Design the piece that insulates the board side of a small stator and spaces it from its circuit board. Take z = 0 at the stack's end face, rising towards the board, whose near face is at z = 6.4.

The stack is 8 mm tall, with four teeth 5 mm wide at 0, 90, 180 and 270°. Its slots run from radius 8 to 16.6, with 1 mm corners and 3 mm mouths at the rim. A similar piece lines them from the far end. A 12 mm tube passes through the centre. The stack is 38 mm across, and a ring magnet with a 39 mm bore turns round it and round the first 4 mm above its end face.

Each tooth's coil lies between radius 8.8 and 14.5 and builds up 2.5 mm. Three terminal pins, 1 mm in diameter with a 1.2 mm knurl and 8 mm long, stand at radius 9.8, at 45, 135 and 315° seen from the board. Two hold the winding's ends, and all three enter the board.

The copper gets hot in air of 70 °C. V-0; 60,000 a year.

It has to insulate in thin walls, hold pressed pins and stand soldering nearby. I mould it in nylon 6, V-0, with no undercuts, so that two mould halves are enough.

An end plate 0.8 mm thick covers the teeth. Liners reach 3.9 mm into the slots, just short of half-way, so they never meet the ones from the other end. They have 0.12 mm of play in the slot and walls of about 0.7 mm, and they leave the 3 mm mouths open for winding.

The coils are kept in place by a collar inside, at radius 8.5, and by cheeks outside, from radius 16.1. The cheeks rise 2.8 mm above the plate, a little more than the coils. The collar runs on to z = 6.4 and stands on the board, so it sets the spacing.

Three posts, 3 mm wide and up to z = 4, grow out of the collar. Their 0.99 mm holes grip the 1 mm pins, and the knurls bite into them.

The part in CadQuery (millimetres):

```python
"""Rear insulator. Fitted face down: its collar stands on the board, and its posts carry the terminal pins."""

import math

import cadquery as cq

DRAFT = 0.7
LINER_DRAFT = 0.55
STACK_Z, LAMINATIONS, LAMINATION_T = 17, 16, 0.5
STACK_H = LAMINATIONS * LAMINATION_T
POLES = 4
STATOR_R = 19
YOKE_R = 8
SHOE_R = 16.6
TOOTH_W = 5
SLOT_MOUTH = 3
LINER_T, LINER_PLAY, PLATE_T, PLATE_R, CHEEK_R, COLLAR_R, CHEEK_T, CHEEK_H, TUBE_CLEAR_D = 0.85, 0.12, 0.8, 18, 16.1, 8.5, 0.9, 3.6, 12.6
PIN_R = 9.8
PIN_ANGLES = (45, 225, 315)
PIN_SEAT = 0.99
POST_D = 3
POST_H = 4
BOARD_T = 1.2
BOARD_Z = 9.4


def slot(inset):
    """One of the stator's four winding slots, without its mouth."""
    middle = TOOTH_W / 2 + inset + STATOR_R / 2
    return (
        cq.Sketch()
        .circle(SHOE_R - inset)
        .circle(YOKE_R + inset, mode="s")
        .push([(middle, middle)])
        .rect(STATOR_R, STATOR_R, mode="i")
        .reset()
        .vertices()
        .fillet(1 - inset)
        .reset()
    )


def slot_block(inset, end_inset, top, bottom):
    """A drafted block that fills one slot from top to bottom."""
    return (
        cq.Workplane("XY")
        .placeSketch(
            slot(inset).moved(cq.Location((0, 0, top))),
            slot(end_inset).moved(cq.Location((0, 0, bottom))),
        )
        .loft(ruled=True)
    )


def insulator_half(collar_h):
    """An end plate with liners that reach half-way into the slots, and a collar and cheeks that hold the coils."""
    reach = STACK_H / 2 - 0.1
    depth = reach + PLATE_T
    slope = math.tan(math.radians(LINER_DRAFT))
    spread = depth * slope
    top = (0, 0, PLATE_T)

    insulator = cq.Workplane("XY").circle(PLATE_R).circle(TUBE_CLEAR_D / 2).extrude(PLATE_T)

    liner = slot_block(LINER_PLAY, LINER_PLAY + reach * slope, 0, -reach)
    pocket = slot_block(LINER_T, LINER_T - spread, PLATE_T, -reach)
    mouth_l = 2 * (STATOR_R - SHOE_R) + 1
    mouth = (
        cq.Workplane("XY", origin=(SHOE_R, 0, PLATE_T))
        .rect(mouth_l, SLOT_MOUTH)
        .workplane(offset=-depth)
        .rect(mouth_l + 2 * spread, SLOT_MOUTH + 2 * spread)
        .loft(ruled=True)
        .rotate((0, 0, 0), (0, 0, 1), 45)
    )
    turns = [i * 360 / POLES for i in range(POLES)]
    for turn in turns:
        insulator = insulator.union(liner.rotate((0, 0, 0), (0, 0, 1), turn))
    for turn in turns:
        insulator = insulator.cut(pocket.rotate((0, 0, 0), (0, 0, 1), turn))
        insulator = insulator.cut(mouth.rotate((0, 0, 0), (0, 0, 1), turn))

    cheeks = (
        cq.Sketch()
        .circle(CHEEK_R + CHEEK_T)
        .circle(CHEEK_R, mode="s")
        .rect(2 * STATOR_R, SLOT_MOUTH + 1, angle=45, mode="s")
        .rect(2 * STATOR_R, SLOT_MOUTH + 1, angle=135, mode="s")
        .clean()
    )
    insulator = insulator.union(
        cq.Workplane("XY", origin=top).placeSketch(cheeks).extrude(CHEEK_H - PLATE_T, taper=1)
    )

    # The collar's wall thins towards its rim on both sides
    bore = (
        cq.Workplane("XY", origin=top)
        .circle(COLLAR_R - CHEEK_T)
        .extrude(collar_h - PLATE_T, taper=-DRAFT)
    )
    collar = (
        cq.Workplane("XY", origin=top)
        .circle(COLLAR_R)
        .extrude(collar_h - PLATE_T, taper=DRAFT)
        .cut(bore)
    )
    return insulator.union(collar)


insulator = insulator_half(STACK_Z - BOARD_Z - BOARD_T)
post = (
    cq.Workplane("XY", origin=(PIN_R - 0.8, 0, PLATE_T))
    .slot2D(2 * 0.8 + POST_D, POST_D)
    .extrude(POST_H - PLATE_T, taper=1)
    .cut(cq.Workplane("XY", origin=(PIN_R, 0, PLATE_T)).circle(PIN_SEAT / 2).extrude(POST_H))
)
for angle in PIN_ANGLES:
    insulator = insulator.union(post.rotate((0, 0, 0), (0, 0, 1), -angle))

result = insulator
```
